Inside a soft artificial foot, a rigid beam carries the wearer's weight from the ankle to the ball, where 1,200 N pushes up 100 mm ahead of the vertical foot bolt. Taking the bolt's axis and the ball's tread as datum, a 68 × 48 mm steel flange is clamped on the beam's top at 80 mm height with 15 kN, its 15.7 mm spigot and a sleeve of the same diameter share one hole, and two 6 mm dowels reach 10 mm down, 29 mm behind the bolt and 7 mm either side; a 3 mm metal strip 46 mm wide is bonded beneath, the sleeve's 44 mm foot presses up on it round the bolt with the same 15 kN, and four 3.5 mm screws pass through 5 mm of toe belting and the strip and enter the beam 12 mm deep at 78 and 87 mm forward, 10 mm either side. The foot's surface is 77 mm high at 55 mm forward and 35 mm at 105 mm, foam must grip the beam all round, a heel cushion needs room below its rear, and damp may reach it; 300 a year.

Maple is light, stiff and holds wood screws, and it mills quickly without tooling. It is varnished against damp, holes included, except under the strip: there the wood stays bare for the glue, which seals it.

The beam is 50 mm wide and 35 mm deep at the bolt. At its weakest section, through the 16 mm hole, push-off gives 1,200 N × 100 mm / (34 × 35² / 6) = 17 MPa; we allow for breaking at about 50. The grain rises 14° from the nose, halfway between the level seat and the sloping underside.

Ahead of the bolt the underside drops at 28°, then runs out at 4° to the nose, as a seat for the strip. The top falls at 40° to stay inside the instep. Behind, the lower face climbs at about 51° and leaves the space to the heel cushion.

A groove 8 mm wide and 2 mm deep in each side keys the foam. The dowel holes are 6.3 mm, so they set direction without splitting the wood.

The model, in CadQuery:

```python
"""Keel."""

import math
import cadquery as cq

FOOT_TOP = 84
KEEL_TOP, KEEL_LAND, KEEL_WIDTH, KEEL_EDGE, KEEL_SHOULDER, KEEL_CORNER, KEEL_TIP = 80, 45, 50, 1, 12, 6, 2
KEEL_BACK_R, SHOULDER_PROUD = 26, 0.2  # the roundover cutter stays just clear of the flat faces
KEEL_BACK, KEEL_BACK_FOOT, KEEL_INSTEP, KEEL_NOSE = 39, 60, (-35, 40), -100  # the instep: where it leaves the top, and its slope
LAND_BACK, LAND_FRONT, KEEL_SLOPE, KEEL_KNEE, KEEL_RUN_OUT = 27, -24, 28, -68, 4
KEEL_GROOVE = ((-55, 42), (5, 67), 8, 2)  # from, to, width, depth: the foam keys into it
STRIP_THICKNESS = 3
STRIP_BEND = 4
HOLE_ROWS = (-10, 10)
BELT_THICKNESS = 5
BELT_SCREWS = (10, 19)
BELT_SCREW_PILOT = 2.5
BELT_SCREW_LENGTH = 20
FLANGE_THICKNESS = FOOT_TOP - KEEL_TOP
PILOT_D = 16
DOWEL_LENGTH = 14
DOWELS = [(29, -7), (29, 7)]
DOWEL_CLEAR = 6.3


def tan(degrees):
    return math.tan(math.radians(degrees))


KNEE = (KEEL_KNEE, KEEL_LAND - (LAND_FRONT - KEEL_KNEE) * tan(KEEL_SLOPE))
RUN_OUT = cq.Plane(cq.Location((KNEE[0], 0, KNEE[1]), (0, 180 - KEEL_RUN_OUT, 0)))
SCREW_PLACES = [(x, y) for x in BELT_SCREWS for y in HOLE_ROWS]
SCREW_GRIP = STRIP_THICKNESS + BELT_THICKNESS  # the countersunk heads are drawn flush into the belting


def keel_blank():
    """The keel seen from the side, in x and z, extruded to its width."""
    nose_low = (KEEL_NOSE, KNEE[1] - (KEEL_KNEE - KEEL_NOSE) * tan(KEEL_RUN_OUT))
    nose_high = (KEEL_NOSE, KEEL_TOP - (KEEL_INSTEP[0] - KEEL_NOSE) * tan(KEEL_INSTEP[1]))
    corners = [((KEEL_BACK, KEEL_TOP), KEEL_TIP), ((KEEL_INSTEP[0], KEEL_TOP), KEEL_TIP), (nose_high, KEEL_TIP), (nose_low, KEEL_TIP), (KNEE, STRIP_BEND),
               ((LAND_FRONT, KEEL_LAND), STRIP_BEND + STRIP_THICKNESS), ((LAND_BACK, KEEL_LAND), KEEL_CORNER), ((KEEL_BACK, KEEL_BACK_FOOT), KEEL_CORNER)]
    blank = cq.Workplane("XZ").polyline([c for c, _ in corners]).close().extrude(KEEL_WIDTH / 2, both=True)
    for (x, z), radius in corners:
        blank = blank.edges("|Y").edges(cq.selectors.NearestToPointSelector((x, 0, z))).fillet(radius)
    return blank


INSTEP = cq.Plane(
    origin=(KEEL_INSTEP[0], 0, KEEL_TOP),
    xDir=(0, 1, 0),
    normal=(math.cos(math.radians(KEEL_INSTEP[1])), 0, math.sin(math.radians(KEEL_INSTEP[1]))),
)


def keel_body():
    """The keel's outside, with the grooves that the foam keys into."""
    start, end, groove_width, groove_depth = KEEL_GROOVE
    body = keel_blank().faces("|Y").edges().chamfer(KEEL_EDGE)

    crown = (
        cq.Workplane(INSTEP)
        .center(0, SHOULDER_PROUD - KEEL_WIDTH / 2)
        .rect(KEEL_WIDTH + 2 * SHOULDER_PROUD - 2 * KEEL_SHOULDER, KEEL_WIDTH - 2 * KEEL_SHOULDER)
        .offset2D(KEEL_SHOULDER)
        .extrude(-KEEL_NOSE, both=True)
    )
    shoulders = (
        cq.Workplane(INSTEP)
        .rect(2 * KEEL_WIDTH, 2 * KEEL_SHOULDER)
        .extrude(-KEEL_NOSE, both=True)
        .cut(crown)
    )
    body = body.cut(shoulders)

    back_x = KEEL_BACK - 1 - KEEL_BACK_R
    back = (
        cq.Workplane("XY", origin=(back_x, 0, 0))
        .box(KEEL_WIDTH - back_x, 2 * KEEL_WIDTH, FOOT_TOP, centered=(False, True, False))
        .cut(cq.Workplane("XY", origin=(back_x, 0, 0)).circle(KEEL_BACK_R).extrude(FOOT_TOP))
    )
    body = body.cut(back)

    run, rise = end[0] - start[0], end[1] - start[1]
    for side in (1, -1):
        groove = (
            cq.Workplane("XZ", origin=(0, side * KEEL_WIDTH / 2, 0))
            .center((start[0] + end[0]) / 2, (start[1] + end[1]) / 2)
            .slot2D(math.hypot(run, rise) + groove_width, groove_width, math.degrees(math.atan2(rise, run)))
            .extrude(groove_depth, both=True)
        )
        body = body.cut(groove)
    return body


keel = (
    keel_body()
    .copyWorkplane(cq.Workplane("XY", origin=(0, 0, KEEL_TOP)))
    .pushPoints([(0, 0)])
    .hole(PILOT_D)
    .pushPoints(DOWELS)
    .hole(DOWEL_CLEAR, DOWEL_LENGTH - FLANGE_THICKNESS + 1)
    .copyWorkplane(cq.Workplane(RUN_OUT))
    .pushPoints(SCREW_PLACES)
    .hole(BELT_SCREW_PILOT, BELT_SCREW_LENGTH - SCREW_GRIP)
)

result = keel
```
